Please design the tyre for a cat toy's two drive wheels: 400,000 a year, the same left and right. It must grip tiles and wood, run quietly, and give a rolling diameter of 35 mm.

Distances are in mm from the wheel's inner face, outward. Nothing may pass inward of that face, since the body is close, and the wheel may be 13 wide.

The hub has a drum of 24 diameter from 1.4 to 7, with twelve ridges up to 0.3 high. Its inner rim carries a bead of 25 diameter. A 2 mm corner leads to a neck of 13.8 diameter, which ends at about 12.5 and stays visible.

Each wheel takes up to 25 N when a cat stands on the toy and passes 12.6 mN m. The tyre must not creep round or come off when the wheel is pulled off by hand for cleaning.

Grip and quiet on hard floors ask for soft rubber, so the tyre is compression-moulded silicone of 50 Shore A, parted at the tread's crest.

It holds without glue. The bore is 0.3 mm smaller in radius than the drum, so the tyre sits stretched and the twelve ridges press into it and carry the torque. At the inner edge it closes behind the hub's bead, with a groove to receive it. That keeps it on when someone pulls the wheel by its tyre. A flared lead-in helps it over the rim.

The crest lies 3.3 mm from the inner face and is fully round there, so the toy rolls smoothly. Outward of it the tyre falls away to the neck in seven slightly swirled lobes, with creases up to 1.85 mm deep. These are for looks and stay off the running line.

The model, in build123d:

```python
"""Tyre."""

import math
from build123d import *

DRAFT = 0.6
WHEEL_D = 35
WHEEL_W = 13
CAP_D = 13.8
LOBES, LOBE_SWIRL = 7, 18
TYRE_ROWS = [(0, 15.4, 0), (0.5, 16.4, 0), (1.3, 17.1, 0), (2.3, 17.4, 0), (3.3, WHEEL_D / 2, 0), (4.5, 17.3, 0.05), (5.8, 16.9, 0.25), (7.1, 16.2, 0.55), (8.3, 15.3, 0.9), (9.4, 14.2, 1.2),
             (10.4, 12.9, 1.45), (11.2, 11.5, 1.65), (11.8, 10, 1.8), (12.2, 8.4, 1.85), (12.4, 6.7, 1.85)]  # height, radius, depth of the creases
HUB_R = 12
HUB_RIM = 1.4
HUB_NECK = 7
TYRE_STRETCH = 0.3
TYRE_GROOVE = (0.35, 0.5)


def toward(start, length, angle):
    return start[0] + length * math.cos(math.radians(angle)), start[1] + length * math.sin(math.radians(angle))


SLOPE = math.tan(math.radians(DRAFT))


def turned(points, x=0.0, y=0.0):
    """A polygon of radius and height, revolved about an upright axis."""
    return Solid.revolve(Face(Wire.make_polygon([(x + r, y, z) for r, z in points])), 360, Axis((x, y, 0), (0, 0, 1)))


def hub_form(inset, start, tight=0.0):
    """The hub's drum, shoulder and neck, inset from its outside, from height start up. The drum is smaller by tight."""
    r, neck, shoulder, top, corner = HUB_R - inset - tight, CAP_D / 2 - inset, HUB_NECK - inset, WHEEL_W - inset, 2 - inset
    with BuildPart() as form:
        with BuildSketch(Plane.XZ):
            with BuildLine():
                Polyline((0, top), (0, start), (r + (shoulder - corner - start) * SLOPE, start), (r, shoulder - corner))
                RadiusArc((r, shoulder - corner), (r - corner, shoulder), -corner)
                Polyline((r - corner, shoulder), (neck, shoulder), (neck - 0.06, top - 0.9))
                ThreePointArc((neck - 0.06, top - 0.9), (neck - 0.22, top - 0.55), (neck - 0.6, top - 0.38))
                TangentArc((0, top), (neck - 0.6, top - 0.38), tangent=(1, 0))
            make_face()
        revolve(axis=Axis.Z)
    return form.part


pitch, centre = 360 / LOBES, (0, 0)
with BuildPart() as tyre:
    for z, r, crease in TYRE_ROWS:
        swirl = LOBE_SWIRL * (r - CAP_D / 2) / (WHEEL_D / 2 - CAP_D / 2)
        with BuildSketch(Plane.XY.offset(z).rotated((0, 0, swirl))):
            with BuildLine():
                for start in (lobe * pitch for lobe in range(LOBES)):
                    ThreePointArc(toward(centre, r - crease, start), toward(centre, r, start + pitch / 2), toward(centre, r - crease, start + pitch))
            make_face()
    loft()
    bore, (deep, wide) = HUB_R - TYRE_STRETCH, TYRE_GROOVE
    add(hub_form(0.03, 0, TYRE_STRETCH), mode=Mode.SUBTRACT)
    add(turned([(0, 0), (bore + 0.6, 0), (bore - 0.1, 0.7), (bore - 0.1, HUB_RIM), (bore + deep, HUB_RIM), (bore - 0.1, HUB_RIM + wide + 0.1), (0, HUB_RIM + wide + 0.1)]), mode=Mode.SUBTRACT)  # lead-in and the bead's groove

result = tyre.part
```
